An underwater thruster needs a duct that guides water to its propeller and also carries its motor. Eighty a year.

Datum: the thrust axis, with Z = 0 on the front face of a fixed mounting ring.
- The ring has a 78 mm bore from Z −20 to 0, and an M5 set screw from below at Z −10.
- The propeller is 68 mm across, with blades between Z −9 and 3.
- The motor's carrier has four arms at Z 9 to 19. Three, at both sides and below, end in feet 7.6 mm wide at a radius of 38.3 mm, with pilot holes for 3 mm screws at Z 14. The upper arm is 10 mm wide and reaches a radius of 43 mm, where the motor's lead comes out.
- The duct goes on from behind, after carrier, lead and propeller are together.
- Thrust is 30 N either way, torque 0.28 N m.
- The ground lies 62 mm below the axis. Silty, salt water.

Blade tips leak less with a small gap, so the bore is 70 mm and leaves 1 mm all round. That asks for a true circle, concentric with the recesses that hold the motor's carrier. Turning gives the circle, and the recesses are milled about the same axis. The feet have 0.2 mm of play in them, and the propeller another 0.2 mm on its motor, which together leave a gap of about 0.6 mm at the tightest place. The material is 6061 tube, anodised against salt water.

The rear is a spigot, 0.06 mm under the ring's bore and 20 mm long. In front of it the wall steps out to 86 mm. This shoulder takes thrust toward the ring, and the set screw holds the duct against thrust the other way. The front lip is a full 4 mm round, so water enters smoothly, and the bore flares by 1.5 mm at the rear.

Three recesses, 8 mm wide and open to the front, take the feet and leave 4.5 mm of wall behind them for countersunk 3 mm screws. The upper arm has its lead in place already, so it gets a slot 10.4 mm wide right through the wall. The slot is open toward the lip, and the duct slides on past the lead.

The model, in CadQuery:

```python
"""Duct."""

import math
import cadquery as cq

CLEAR = {3: 3.4, 4: 4.5, 5: 5.5, 6: 6.6}
EDGE = 0.5  # chamfer on machined pieces
RING_T = 20
DUCT_D, DUCT_BORE, DUCT_SPIGOT, DUCT_FRONT = 86, 70, 78, 22
DUCT_LIP, DUCT_TAPER, DUCT_FLARE, DUCT_PLAY = 4, 6, 1.5, 0.06
ARM_BACK = 9
ARM_FRONT = 19
RECESS_R = 38.5
RECESS_W = 8
ARM_Z = (ARM_BACK + ARM_FRONT) / 2
ARM_SCREWS = (0, 180, 270)  # the upper arm carries the lead
ARM_SINK = 6
LEAD_ARM_W = 10
LEAD_SLOT = LEAD_ARM_W + 0.4  # open toward the lip, so that the duct slides on past the lead


def polar(radius, degrees):
    return radius * math.cos(math.radians(degrees)), radius * math.sin(math.radians(degrees))


def duct_section():
    outer, bore, spigot = DUCT_D / 2, DUCT_BORE / 2, (DUCT_SPIGOT - DUCT_PLAY) / 2
    return (
        cq.Workplane("XZ")
        .polyline([(bore, DUCT_FRONT - DUCT_LIP), (bore, DUCT_TAPER - RING_T), (bore + DUCT_FLARE, -RING_T), (spigot - EDGE, -RING_T), (spigot, EDGE - RING_T),
                   (spigot, 0), (outer, 0), (outer, DUCT_FRONT - DUCT_LIP)])
        .threePointArc((outer - DUCT_LIP, DUCT_FRONT), (bore, DUCT_FRONT - DUCT_LIP))
        .close()
    )


duct = duct_section().revolve(360, (0, 0, 0), (0, 1, 0))

# recesses for three arms, and the slot for the upper one
recesses = (
    cq.Workplane("XY", origin=(0, 0, ARM_BACK))
    .polarArray(RECESS_R - 10, 0, 360, 4)
    .slot2D(20, RECESS_W)
    .extrude(DUCT_FRONT)
)
lead_slot = (
    cq.Workplane("XY", origin=(0, 0, ARM_BACK))
    .center(0, DUCT_D / 2)
    .rect(LEAD_SLOT, DUCT_D)
    .extrude(DUCT_FRONT)
)
duct = duct.cut(recesses).cut(lead_slot)

for a in ARM_SCREWS:
    seat = cq.Plane(origin=(*polar(DUCT_D / 2, a), ARM_Z), xDir=(0, 0, 1), normal=(*polar(1, a), 0))
    duct = duct.copyWorkplane(cq.Workplane(seat)).cskHole(CLEAR[3], ARM_SINK, 90, depth=10)

result = duct
```
